This is the right-hand wall of the box from which customers take their drink. It keeps spills in, and hands away from the lift behind it. The controller keeps the lift still while the hatch is open; opening the hatch does not cut its motor's current.

Datum: the inner face of the rear wall, level with the floor's underside. "Ahead" means towards the customer.

- The counter's underside is 288 mm up; the wall is welded to it, to the rear wall and to the floor pan, whose rim is 10 mm high.
- The rubber safety edge of the hatch's shutter runs past 182.5 mm ahead.
- A frame rail fills the upper front corner, ahead of 158.5 mm and above 248 mm.
- The lift's arm passes through the wall. It is 30 mm wide and 3 thick, centred 80 mm ahead, and travels between 12 and 265 mm up.
- A plastic guide bar is screwed to the outside, 168 mm ahead, at 50 and 210 mm up, with 2.9 mm screws.

Washed daily; 120 a year.

The wall only has to keep its shape, resist cleaning and weld to thin sheet, so it is flat 1.5 mm stainless 304, cut by laser and passivated. There are no bends.

It is 288 mm high and ends 182 mm ahead, just behind the passing safety edge. A notch in the upper front corner clears the frame rail by 2 mm below and 5.5 mm behind.

The lift's arm gets an upright slot 34 mm wide, 2 mm clear on each side. The slot starts 10 mm up, level with the floor pan's rim, so it does not let a spill out sooner than the rim would. It ends at 274 mm, 9 mm above the arm's highest place. I keep it this narrow because fingers could reach the lift through it. But 34 mm still lets a flat hand through, so the wall alone does not keep hands off the lift. I therefore ask the designer of the controller's board to lead the lift motor's supply, 24 V and 1.5 A, through a contact of the hatch's safety relay too, in series with the contact by which the service doors already cut it. The motor then has no current while the hatch is open; the lift is then at its lowest place, so nothing drops. The kiosk must not serve anyone before this is done.

The guide bar's screws pass through two 3.4 mm holes, 168 mm ahead at 50 and 210 mm up. The laser cuts them with the outline, as these screws alone hold the bar.

CAD program (build123d, mm):

```python
"""Pickup side. Heights and y start at the brief's datum, and ahead is -y; x starts at the middle of the box."""

from build123d import *

WIDTH = 1760
TUBE = 40
SILL_RAIL = 778
INSET = 47  # from the cabin's front to the notch's rear edge
DECK_T = 1.5
DECK = SILL_RAIL + TUBE / 2 + DECK_T
PORT_Y = 120
BOX_WIDE = 190
BOX_BACK = 200
BOX_FLOOR = 510
SHUTTER_Y = 14
CUT = Mode.SUBTRACT
ON_END = (Align.CENTER, Align.CENTER, Align.MIN)


def block(x, y, z, r=0, mode=Mode.ADD):
    """A block between two values of each axis, its upright edges rounded by r."""
    with BuildSketch(Plane.XY.offset(z[0])) as plan:
        with Locations((sum(x) / 2, sum(y) / 2)):
            RectangleRounded(x[1] - x[0], y[1] - y[0], r) if r else Rectangle(x[1] - x[0], y[1] - y[0])
    extrude(plan.sketch, z[1] - z[0], mode=mode)


def both(size):
    return -size / 2, size / 2


BOX_FRONT, BOX_HIGH, BOX_LIP = SHUTTER_Y + 4 - BOX_BACK, DECK - DECK_T - BOX_FLOOR, 10
UNDER_SILL = (BOX_FRONT, INSET - BOX_BACK), (SILL_RAIL - TUBE / 2 - 2 - BOX_FLOOR, BOX_HIGH)

lift = PORT_Y - BOX_BACK
with BuildPart() as part:
    block((BOX_WIDE / 2, BOX_WIDE / 2 + DECK_T), (BOX_FRONT, DECK_T), (0, BOX_HIGH))
    block(both(WIDTH), *UNDER_SILL, mode=CUT)
    block((0, BOX_WIDE), (lift - 17, lift + 17), (BOX_LIP, BOX_HIGH - 14), mode=CUT)  # the slot for the lift's arm
    with Locations(*[Plane((BOX_WIDE / 2, SHUTTER_Y + 18 - BOX_BACK, z), z_dir=(1, 0, 0)) for z in (50, 210)]):
        Cylinder(3.4 / 2, DECK_T + 0.5, align=ON_END, mode=CUT)  # for the guide bar's screws

result = part.part
```
